On the right side of a garden cart, a brace must stop the rear axle from swinging back and forth under the frame. Take the middle of the axle tube's top face as the datum. The brace is held there by an M8 bolt, 188 mm to the right, on a square tube 25 mm wide, whose rounded corners leave a flat of 19 mm. Its upper end is held by an M10 bolt to the outer side of a 20 mm square rail; that bolt is 139 mm forward and 145.5 mm up, and the rail's outer face is 200 mm to the right. When the tub is down, its floor lies 12 mm above that bolt's centre. The axle's leg stands from 215 mm outward and the tyre from 263 mm. The brace sees about 1 kN of pull, and some push when the cart is backed. It is exposed to mud and stones. Volume: 60,000 a year.

A flat strip would carry the pull but bend easily under a push or a knock from a stone, so the brace is an angle, stamped and folded from 2.5 mm S355 and powder coated. It rises at 45.5°, with a web 24 mm high and a flange 24.5 mm wide.

The two ends face different ways. At the bottom the flange bends into a flat foot with a 9 mm hole. At the top the web runs on alone as a flat ear against the rail's side, with a 10.5 mm hole and a rounded end, which rises 11.6 mm above the hole's centre and so clears the lowered tub's floor by only 0.4 mm. The flange stops 26 mm before that hole, because, carried on to the hole, it would run into the rail's underside. The web's fold starts 9 mm above the knee, which leaves a relief where the two folds would otherwise meet.

Across the ear's hole, 13.5 × 2.5 mm carries 1 kN at about 30 MPa. The knee works harder, because the pull tries to open it, so the foot's bolt needs a thick washer that reaches almost to the bend.

CAD program (CadQuery, mm):

```python
"""Right strut: the brace, drawn with its flange lying flat on z = 0.

The origin is the knee's corner at the flange's inner edge, 12.8 mm forward
and 178 mm to the right of the middle of the axle tube's top face.
x runs up the flange, which rises at 45.5 degrees in the cart; y points left.
"""

from math import cos, radians, sin, tan
import cadquery as cq

RAIL = 20
RAIL_Y, HINGE_Z = 190, 285
REAR_X = 26
STRUT_X = 165
M8_HOLE = 9
M10_HOLE = 10.5
AXLE = 25
AXLE_Z = 127
STRUT_T, STRUT_W, STRUT_FLANGE, STRUT_ANGLE, STRUT_END, STRUT_R, FOOT_BOLT_Y = 2.5, 24, 22, 45.5, 10.5, 10.5, 188


def polar(r, angle):
    return r * cos(radians(angle)), r * sin(radians(angle))


FOOT_Z, STRUT_Y = AXLE_Z + AXLE / 2, RAIL_Y + RAIL / 2 - STRUT_FLANGE
STRUT_L = (HINGE_Z - FOOT_Z - STRUT_W / 2 * cos(radians(STRUT_ANGLE))) / sin(radians(STRUT_ANGLE))
STRUT_KNEE_X = STRUT_X - STRUT_L * cos(radians(STRUT_ANGLE)) + STRUT_W / 2 * sin(radians(STRUT_ANGLE))
STRUT_FOOT, FOOT_HOLE = STRUT_KNEE_X - REAR_X + AXLE / 2, STRUT_KNEE_X - REAR_X
WEB_START, WEB_TAIL, FLANGE_END, EAR_FOOT = 9, -4, STRUT_L - 26, 2.5 * STRUT_T  # bend reliefs at foot and ear
side = -1

t = STRUT_T
nearest = cq.selectors.NearestToPointSelector

# foot and flange, bent at the knee
foot_x, foot_z = polar(STRUT_FOOT, 180 - STRUT_ANGLE)
end_x, end_z = polar(t, 90 - STRUT_ANGLE)
knee_x = t * tan(radians(STRUT_ANGLE / 2))
mid_y = side * (STRUT_FLANGE - t) / 2
flange = (
    cq.Workplane("XZ")
    .polyline([
        (foot_x, foot_z), (0, 0), (FLANGE_END, 0),
        (FLANGE_END, t), (knee_x, t), (foot_x + end_x, foot_z + end_z),
    ])
    .close()
    .extrude(-side * (STRUT_FLANGE - t))
    .edges(nearest((0, mid_y, 0))).fillet(2 * t)
    .edges(nearest((knee_x, mid_y, t))).fillet(t)
)

# web, bent up from the flange
mid_x = (WEB_START + FLANGE_END) / 2
web = (
    cq.Workplane("YZ", origin=(WEB_START, 0, 0))
    .polyline([
        (side * t, 0), (side * (STRUT_FLANGE + t), 0), (side * (STRUT_FLANGE + t), STRUT_W),
        (side * STRUT_FLANGE, STRUT_W), (side * STRUT_FLANGE, t), (side * t, t),
    ])
    .close()
    .extrude(FLANGE_END - WEB_START)
    .edges(nearest((mid_x, side * (STRUT_FLANGE + t), 0))).fillet(2 * t)
    .edges(nearest((mid_x, side * STRUT_FLANGE, t))).fillet(t)
)

# ear with the hole for the rail's M10 bolt
ear = (
    cq.Workplane("XZ", origin=(0, side * STRUT_FLANGE, 0))
    .polyline([
        (FLANGE_END, EAR_FOOT), (FLANGE_END + 8, EAR_FOOT), (FLANGE_END + 12, 0),
        (STRUT_L + STRUT_END, 0), (STRUT_L + STRUT_END, STRUT_W), (FLANGE_END, STRUT_W),
    ])
    .close()
    .moveTo(STRUT_L, STRUT_W / 2)
    .circle(M10_HOLE / 2)
    .extrude(-side * t)
    .edges("|Y").edges(">X").fillet(STRUT_R)
)

tail = (
    cq.Workplane("XZ", origin=(0, side * STRUT_FLANGE, 0))
    .polyline([(WEB_START, EAR_FOOT), (WEB_START, STRUT_W), (WEB_TAIL, STRUT_W)])
    .close()
    .extrude(-side * t)
)

# bolt hole square to the foot
foot = cq.Plane(
    origin=(0, 0, 0),
    xDir=(cos(radians(STRUT_ANGLE)), 0, -sin(radians(STRUT_ANGLE))),
    normal=(sin(radians(STRUT_ANGLE)), 0, cos(radians(STRUT_ANGLE))),
)
bolt = (
    cq.Workplane(foot)
    .moveTo(-FOOT_HOLE, side * (FOOT_BOLT_Y - STRUT_Y))
    .circle(M8_HOLE / 2)
    .extrude(1.5 * t, both=True)
)

result = flange.union(web).union(ear).union(tail).cut(bolt)
```
